This part ties two wheel drives and a battery box together in a small balancing robot that often falls over indoors; 3,000 are needed a year. From the middle of its top face (x along the axle, z up), it holds two gearmotors with 37 mm faces 111 mm apart and axes at z −23.5, each 49.5 mm long behind its face, with six M3 threads on a 31 mm circle and, 7 mm below its axis, a 12 mm boss 6 mm high and a 6 mm shaft 21 mm long. The 88 × 79 mm box stands on top on M3 feet at x ±36.5, y ±26, and each motor's lead, with a 14 × 5 mm plug, comes up near x ±24, y ±19.5. The floor is at z −63 and needs 15 mm of clearance, the tyres begin at x ±70, and each wheel brings up to 55 N upward at x ±83 and 1 N m about the axle.

One bent U does the whole job: a 115 × 80 mm deck under the box and two flanges for the motors. I take 2 mm aluminium 5052-H32, which is light and bends well at a 2 mm inner radius, laser cut and powder coated. The wheel load bends the deck most at the lead slots, where 66 mm of its width is left: at most 55 × 46.5 / 44 = 58 MPa.

Between the motors only 111 − 99 = 12 mm is free, so the second one can't feed a 21 mm shaft through a closed hole. A 6.6 mm slot below the 12.5 mm boss hole, open at the bottom, lets the shaft in from below. The flange ends in a 20 mm radius about the motor's axis, 19.5 mm above the floor.

Four corner tabs turn in from the flanges, giving a fall a wider edge to land on. A 0.4 mm cut parts them from the deck, since flat sheet can't follow two crossing bends in one corner. Four slots of 18 × 7 mm, two of them spare, pass the plugs with room for a grommet. Four spare 3.4 mm holes lie near the corners.

The model, in FreeCAD:

```python
"""Chassis. The origin is the middle of the deck's top."""

import FreeCAD as App
import Part
from FreeCAD import Vector
from math import acos, atan2, cos, degrees, hypot, radians, sin, sqrt

SIDES = (-1, 1)
TYRE_D = 65
AXLE_Z = TYRE_D / 2
CHASSIS_W, CHASSIS_D, CHASSIS_TOP, CHASSIS_T, CHASSIS_R = 115, 80, 63, 2, 2
FLANGE_R = 20
TAB_TIP_X, TAB_KNEE_X, TAB_TIP_TOP, TAB_TIP_Z, TAB_LOW, TAB_CORNER = 42, 49, 59.7, 52, 48, 1.5
TAB_GAP = 0.4  # the cut that parts a tab from the deck and its bend
SPARE_HOLE = (49.5, 26)
LEAD_SLOT = (18, 7)  # passes the lead's plug before the battery box is set on the deck
SHAFT_SLOT, BOSS_PLAY = 6.6, 0.5  # the slot lets the second motor in from below
M3_CLEAR = 3.4
FACE_X = CHASSIS_W / 2 - CHASSIS_T
FACE_CIRCLE = 31
BOSS_D = 12
SHAFT_OFFSET = 7
MOTOR_Z = AXLE_Z + SHAFT_OFFSET
TAPE_X = 20.5
TAPE_W = 10
BOX_FOOT = (36.5, 26)
CORE_PITCH = 1.2
CORE_BEND = 3.8
LEAD_Y = 19.5
LEAD_X = TAPE_X + TAPE_W - CORE_BEND - 2.5 * CORE_PITCH


def polar(radius, angle, centre=(0, 0)):
    return centre[0] + radius * cos(radians(angle)), centre[1] + radius * sin(radians(angle))


def bearing(start, end):
    return degrees(atan2(end[1] - start[1], end[0] - start[0]))


def corners(x, y):
    return [(a * x, b * y) for a in SIDES for b in SIDES]


def line(start, end):
    return Part.LineSegment(start, end).toShape()


def arc(start, middle, end):
    return Part.Arc(start, middle, end).toShape()


FACE_HOLES = [polar(FACE_CIRCLE / 2, 60 * k) for k in range(6)]
OUTPUT = (0, -SHAFT_OFFSET)


def motor_flange():
    """A motor flange below its bend, about the motor's axis."""
    flat = CHASSIS_D / 2 - CHASSIS_R - CHASSIS_T
    top = CHASSIS_TOP - CHASSIS_R - CHASSIS_T - MOTOR_Z
    knee = (flat, TAB_LOW - MOTOR_Z)
    touch = polar(FLANGE_R, bearing((0, 0), knee) - degrees(acos(FLANGE_R / hypot(*knee))))

    # the boss's hole and the shaft's slot, open at the bottom
    boss_r = (BOSS_D + BOSS_PLAY) / 2
    half_slot = SHAFT_SLOT / 2
    crown = (0, OUTPUT[1] + boss_r)
    throat = (half_slot, OUTPUT[1] - sqrt(boss_r**2 - half_slot**2))
    foot = (half_slot, -sqrt(FLANGE_R**2 - half_slot**2))
    middle = polar(FLANGE_R, (bearing((0, 0), touch) + bearing((0, 0), foot)) / 2)

    def at(point, side=1):
        return Vector(0, side * point[0], point[1])

    edge = [touch, knee, (flat, top - TAB_GAP), (flat - TAB_GAP, top - TAB_GAP), (flat - TAB_GAP, top)]
    rim = Part.makePolygon([at(p) for p in edge] + [at(p, -1) for p in reversed(edge)])
    outline = Part.Wire(rim.Edges + [
        arc(at(touch, -1), at(middle, -1), at(foot, -1)),
        line(at(foot, -1), at(throat, -1)),
        arc(at(throat, -1), at(crown), at(throat)),
        line(at(throat), at(foot)),
        arc(at(foot), at(middle), at(touch)),
    ])
    flange = Part.Face(outline).extrude(Vector(CHASSIS_T, 0, 0))
    holes = [Part.makeCylinder(M3_CLEAR / 2, CHASSIS_T, at(p), Vector(1, 0, 0)) for p in FACE_HOLES]
    return flange.cut(holes)


def corner_tab():
    """The flat of a corner tab, in x and z. Past its bend it rises to run close under the deck."""
    root = FACE_X - CHASSIS_R
    top = CHASSIS_TOP - CHASSIS_T - TAB_GAP
    neck = top - CHASSIS_R
    points = [(root, TAB_LOW), (root, neck), (root - TAB_GAP, top), (TAB_TIP_X, TAB_TIP_TOP), (TAB_TIP_X, TAB_TIP_Z), (TAB_KNEE_X, TAB_LOW)]
    outline = Part.makePolygon([Vector(x, CHASSIS_D / 2 - CHASSIS_T, z - CHASSIS_TOP) for x, z in points + points[:1]])
    tab = Part.Face(outline).extrude(Vector(0, CHASSIS_T, 0))
    rounded = [e for e in tab.Edges if e.BoundBox.YLength > CHASSIS_T / 2 and e.CenterOfMass.x < TAB_KNEE_X + 0.1]
    return tab.makeFillet(TAB_CORNER, rounded)


def lead_slot(x, y):
    length, width = LEAD_SLOT
    r = width / 2
    a = length / 2 - r
    outline = Part.Wire([
        line(Vector(-a, -r, 0), Vector(a, -r, 0)),
        arc(Vector(a, -r, 0), Vector(a + r, 0, 0), Vector(a, r, 0)),
        line(Vector(a, r, 0), Vector(-a, r, 0)),
        arc(Vector(-a, r, 0), Vector(-a - r, 0, 0), Vector(-a, -r, 0)),
    ])
    return Part.Face(outline).extrude(Vector(0, 0, CHASSIS_T)).translated(Vector(x, y, -CHASSIS_T))


def deck_openings():
    """Holes for the battery box's feet and slots for the motor leads."""
    holes = [Part.makeCylinder(M3_CLEAR / 2, CHASSIS_T, Vector(x, y, -CHASSIS_T)) for x, y in corners(*BOX_FOOT)]
    return holes + [lead_slot(x, y) for x, y in corners(LEAD_X, LEAD_Y)]


def channel(width, wall, radius):
    """The section of a sheet bent to a U that is open downward; its outer top lies at 0."""
    outer = radius + wall
    x = width / 2
    flat = x - outer

    def bend_middle(r, side):
        across, up = polar(r, 45, (flat, -outer))
        return Vector(side * across, 0, up)

    return Part.Face(Part.Wire([
        arc(Vector(-x, 0, -outer), bend_middle(outer, -1), Vector(-flat, 0, 0)),
        line(Vector(-flat, 0, 0), Vector(flat, 0, 0)),
        arc(Vector(flat, 0, 0), bend_middle(outer, 1), Vector(x, 0, -outer)),
        line(Vector(x, 0, -outer), Vector(x - wall, 0, -outer)),
        arc(Vector(x - wall, 0, -outer), bend_middle(radius, 1), Vector(flat, 0, -wall)),
        line(Vector(flat, 0, -wall), Vector(-flat, 0, -wall)),
        arc(Vector(-flat, 0, -wall), bend_middle(radius, -1), Vector(-x + wall, 0, -outer)),
        line(Vector(-x + wall, 0, -outer), Vector(-x, 0, -outer)),
    ]))


bend = CHASSIS_R + CHASSIS_T
deck = channel(CHASSIS_W, CHASSIS_T, CHASSIS_R).extrude(Vector(0, CHASSIS_D, 0))
deck.translate(Vector(0, -CHASSIS_D / 2, 0))

flange = motor_flange()
flanges = [flange.translated(Vector(x, 0, MOTOR_Z - CHASSIS_TOP)) for x in (FACE_X, -CHASSIS_W / 2)]

# the tabs' bends
bend_height = CHASSIS_TOP - bend - TAB_GAP - TAB_LOW
bend_centre = Vector(CHASSIS_W / 2 - bend, CHASSIS_D / 2 - bend, TAB_LOW - CHASSIS_TOP)
tab_bend = Part.makeCylinder(bend, bend_height, bend_centre, Vector(0, 0, 1), 90)
tab_bend = tab_bend.cut(Part.makeCylinder(CHASSIS_R, bend_height, bend_centre))

tabs = [tab_bend, corner_tab()]
tabs += [s.mirror(Vector(0, 0, 0), Vector(1, 0, 0)) for s in tabs]
tabs += [s.mirror(Vector(0, 0, 0), Vector(0, 1, 0)) for s in tabs]

chassis = deck.multiFuse(flanges + tabs).removeSplitter()
spare_holes = [Part.makeCylinder(M3_CLEAR / 2, CHASSIS_T, Vector(x, y, -CHASSIS_T)) for x, y in corners(*SPARE_HOLE)]
chassis = chassis.cut(deck_openings() + spare_holes)

result = chassis
Part.show(result)
```
